- The outer half of the floor of a powered hip box, in a gait trainer for children. It keeps fingers from the drive, and must come off with the leg in place.
- Datum: hip axis seen from below, and the middle between the box's side plates; (forward, outward) in mm. The side plates are at ±79.
- A 30 × 40 thigh tube swings through the floor, centred at −8 outward. Its front reaches 60 forward.
- A drive link 20 wide, at −18.5 outward, passes further forward.
- Motor: 76 in diameter, at (179, 39).
- M4 threads above the floor at (−50.5, 55) and (115, 55).
- The floor starts at −63. The inner half covers the rest and meets this one at the motor's middle.
- A moving part needs 25 mm of finger room at the end of its slot.
- A rubber lip is glued along the leg's slot.
- 600 a year.

It only closes a hole, so 1.5 mm 5052 sheet is enough, cut flat on the laser.

The edge follows what moves. Beside the thigh it runs at 13.5 outward, 1.5 mm from the tube. The thigh reaches 60 forward and needs 25 more, so its slot ends at 85. Ahead of that the strip steps in to −7, 1.5 mm from the link's side. The three corners along the slot are rounded by 3 mm.

The front edge stops at 178.5, half a millimetre short of the motor's middle. Each half of the floor thus goes round one side of the motor and drops away without pulling the leg.

The motor's opening has an 82 mm diameter, 3 mm clear all round. It would just break through the outer edge and leave a thin horn there, so a square notch takes that corner off.

Two 4.5 mm holes take the screws.

CAD program (build123d, mm):

```python
"""Floor strip."""

from math import acos, atan2, cos, hypot, pi, sin
from build123d import *

BOX_Z = (755, 950)
COVER_T = 1.5
BOX_IN, INNER_T, BOX_OUT, DRIVE_T = 170, 6, 342, 8
BOX_W = BOX_OUT - DRIVE_T - BOX_IN - INNER_T
BOX_Y = BOX_IN + INNER_T + BOX_W / 2
FLOOR_X = (-68, 239)
THIGH_SLOT = 85
SLOT_PLAY = 1.5
SPACER = 16
SPACERS = [(6, BOX_Z[1] - COVER_T - SPACER / 2), (-64, 889), (230, BOX_Z[0] + COVER_T + SPACER / 2)]
FLOOR_BLOCKS = [(x, SPACERS[2][1]) for x in (-55.5, 110)]
FLOOR_SCREWS = [(x, side) for x, _ in (SPACERS[2], FLOOR_BLOCKS[0]) for side in (-1, 1)] + [(FLOOR_BLOCKS[1][0], 1)]
COVER_SCREW_Y = 55
HIP_X = -5
CRANK_X = 85
LINK_Y = 236.5
MOTOR_Y = 294
MOTOR_D = 76
MOTOR_AHEAD = 89
LEG_Y = 247
THIGH_TUBE = (30, 40)
LINK_TUBE = (40, 20)
CLEAR = {3: 3.4, 4: 4.5, 5: 5.5, 6: 6.6, 8: 9, 10: 11, 12: 13.5}
Z = Vector(0, 0, 1)
ABOVE = (Align.CENTER, Align.CENTER, Align.MIN)
LINK_SLOT_Y = [LINK_Y - BOX_Y + side * (LINK_TUBE[1] / 2 + SLOT_PLAY) for side in (-1, 1)]
THIGH_SLOT_Y, MOTOR_FROM_HIP = LEG_Y - BOX_Y + THIGH_TUBE[1] / 2 + SLOT_PLAY, CRANK_X + MOTOR_AHEAD - HIP_X


def hole(at, along, d, depth):
    """A plain hole from a face."""
    with Locations(Plane(at, z_dir=along)):
        Cylinder(d / 2, depth, align=ABOVE, mode=Mode.SUBTRACT)


def cross_hole(at, along, d, span=400):
    """A hole right through, to both sides of a point."""
    hole(Vector(at) - along * (span / 2), along, d, span)


def belt(circles, plane=Plane.XZ):
    """The outline that runs anticlockwise round circles (x, y, r); a negative r is a hollow, 0 a corner."""
    after = circles[1:] + circles[:1]
    normals = [atan2(b[1] - a[1], b[0] - a[0]) - acos((a[2] - b[2]) / hypot(b[0] - a[0], b[1] - a[1])) for a, b in zip(circles, after)]
    rim = lambda c, angle: (c[0] + c[2] * cos(angle), c[1] + c[2] * sin(angle))
    with BuildSketch(plane) as outline:
        with BuildLine():
            for a, b, n, m in zip(circles, after, normals, normals[1:] + normals[:1]):
                Line(rim(a, n), rim(b, n))
                if b[2]:
                    turn = (m - n) % (2 * pi) - (2 * pi if b[2] < 0 else 0)
                    ThreePointArc(rim(b, n), rim(b, n + turn / 2), rim(b, m))
        make_face()
    return outline.sketch


def rounded(corners, plane=Plane.XZ):
    """A polygon (x, y, corner radius), anticlockwise."""
    circles = []
    for before, here, after in zip(corners[-1:] + corners[:-1], corners, corners[1:] + corners[:1]):
        u, v = ((Vector(*p[:2]) - Vector(*here[:2])).normalized() for p in (before, after))
        middle = Vector(*here[:2]) + (u + v).normalized() * (here[2] / sin(acos(u.dot(v)) / 2))
        circles.append((middle.X, middle.Y, here[2] if v.cross(u).Z > 0 else -here[2]))
    return belt(circles, plane)


def floor_half(corners):
    """The floor is in two, parted at the leg's slot and at the motor, so that it comes off with the leg in place."""
    with BuildPart() as floor:
        extrude(rounded(corners, Plane.XY), COVER_T / 2, both=True)
        cross_hole((MOTOR_FROM_HIP, MOTOR_Y - BOX_Y, 0), Z, MOTOR_D + 6)
        with Locations((MOTOR_FROM_HIP, BOX_W / 2, 0)):
            Box(44, 30, 2 * COVER_T, mode=Mode.SUBTRACT)
        for x, side in FLOOR_SCREWS:
            cross_hole((x - HIP_X, side * COVER_SCREW_Y, 0), Z, CLEAR[4])
    return floor.part


rear, half, seam = FLOOR_X[0] - HIP_X, BOX_W / 2 - 0.3, MOTOR_FROM_HIP - 0.5

result = floor_half([(rear, THIGH_SLOT_Y, 3), (THIGH_SLOT, THIGH_SLOT_Y, 3), (THIGH_SLOT, LINK_SLOT_Y[1], 3), (seam, LINK_SLOT_Y[1], 0), (seam, half, 0), (rear, half, 0)])
```
